- Closes the open end of a soft finger's air chamber, and keeps the fingertip from bulging or bending under the touch sensor.
- Positions are distances back from the fingertip; heights are from the palm face.
- Chamber: silicone, flat floor and half-round roof, 9.4 mm wide, from 4.8 to 12.2 mm high. It is open at 2.4 mm, where core and skin end.
- Skin outside: 16 mm wide, 15 mm high, half-round back.
- Under the chamber lie the sensor, from 3 to 18 mm, and four solder joints with their sleeves, to 24 mm.
- The chamber beyond 24 mm must stay free to bend.
- A piano key meets a rounded nose on the skin: 2.5 mm radius, centred 6 mm back and 0.5 mm below the palm face. The finger is tilted 22 to 50 degrees, and the cap must stay off the key.
- Air: 0.28 MPa, proved at 0.42 MPa.
- 100 a year.

A thin lid would seal the chamber but leave air above the sensor. So the cap carries a plug 21.6 mm long that fills the chamber back to 24 mm, level with the end of the sleeves. Sensor and joints then lie under solid rubber, and the rest of the chamber stays free.

The material is the same silicone as the finger, injected into the open end so that it cures onto the chamber's wall. The air pushes with 0.28 x 60 = 17 N, and the plug has about 640 mm² of bond, so the shear is only 0.03 MPa.

Outside, the lid is 2.4 mm thick and follows the skin's outline, with its end edges rounded to 1.5 mm. The palm-side edge is cut back at 50 degrees, on a line that starts 3 mm from the tip. Even with the finger tilted 50 degrees, the nose reaches the key 0.5 mm ahead of that edge.

The model, in FreeCAD:

```python
"""Tip cap. Its plug is cured onto 640 mm2 of the chamber's wall, where the air's 17 N is a shear of 0.03 MPa"""

import math
import FreeCAD as App
import Part
from FreeCAD import Vector

DIGIT_W = 16
DIGIT_H = 15
SKIN = 1.5  # on the flanks
SKIN_OVER, SKIN_UNDER = 1, 3  # on the back, and on the palm side, where the leads lie
CORE_W = DIGIT_W - 2 * SKIN
CORE_TOP = DIGIT_H - SKIN_OVER
WALL = 1.8  # round the air chamber
CAP_T, CAP_R = 2.4, 1.5  # the tip is cast in a cup, which gives it a set shape
TIP_BEVEL = 50  # the tip's palm-side edge is cut back at this angle, so that it clears the key
ARRAY_L = 15
ARRAY_MARGIN = 3  # of rubber before it, the cap included
ARRAY_AT = -(ARRAY_MARGIN + ARRAY_L / 2)  # its centre, from the tip
ROW_TAIL = 2
ROW_SLEEVE_L, ROW_SLEEVE_LAP = 4.5, 0.5  # its length, and how far it runs on over the thread
ROW_SPLICE_AT = ARRAY_AT - ARRAY_L / 2 - ROW_TAIL
ROW_SLEEVE_END = ROW_SPLICE_AT + ROW_SLEEVE_LAP - ROW_SLEEVE_L
PLUG_END = ROW_SLEEVE_END  # the cap's plug fills the chamber this far, so the array and its solder joints lie on solid rubber that neither bulges nor bends


def d_section(width, bottom, top, at):
    """A half-round back on a flat palm side, across the digit at x = at."""
    half = width / 2
    right = Vector(at, half, top - half)
    left = Vector(at, -half, top - half)
    sides = Part.makePolygon([right, Vector(at, half, bottom), Vector(at, -half, bottom), left])
    back = Part.Arc(left, Vector(at, 0, top), right).toShape()
    return Part.Face(Part.Wire(sides.Edges + [back]))


def chamber_section(at):
    return d_section(CORE_W - 2 * WALL, SKIN_UNDER + WALL, CORE_TOP - WALL, at)


def tip_bevel():
    """What is cut back under the tip, from the array's front edge on."""
    rise = 2 * ARRAY_MARGIN * math.tan(math.radians(TIP_BEVEL))
    start = Vector(-ARRAY_MARGIN, -DIGIT_W, 0)
    profile = Part.makePolygon([
        start,
        Vector(ARRAY_MARGIN, -DIGIT_W, 0),
        Vector(ARRAY_MARGIN, -DIGIT_W, rise),
        start,
    ])
    return Part.Face(profile).extrude(Vector(0, 2 * DIGIT_W, 0))


cap = d_section(DIGIT_W, 0, DIGIT_H, -CAP_T).extrude(Vector(CAP_T, 0, 0))
cap = cap.makeFillet(CAP_R, [e for e in cap.Edges if abs(e.CenterOfMass.x) < 1e-6])
cap = cap.cut(tip_bevel())
plug = chamber_section(PLUG_END).extrude(Vector(-CAP_T - PLUG_END, 0, 0))
cap = cap.fuse(plug).removeSplitter()

result = cap
Part.show(result)
```
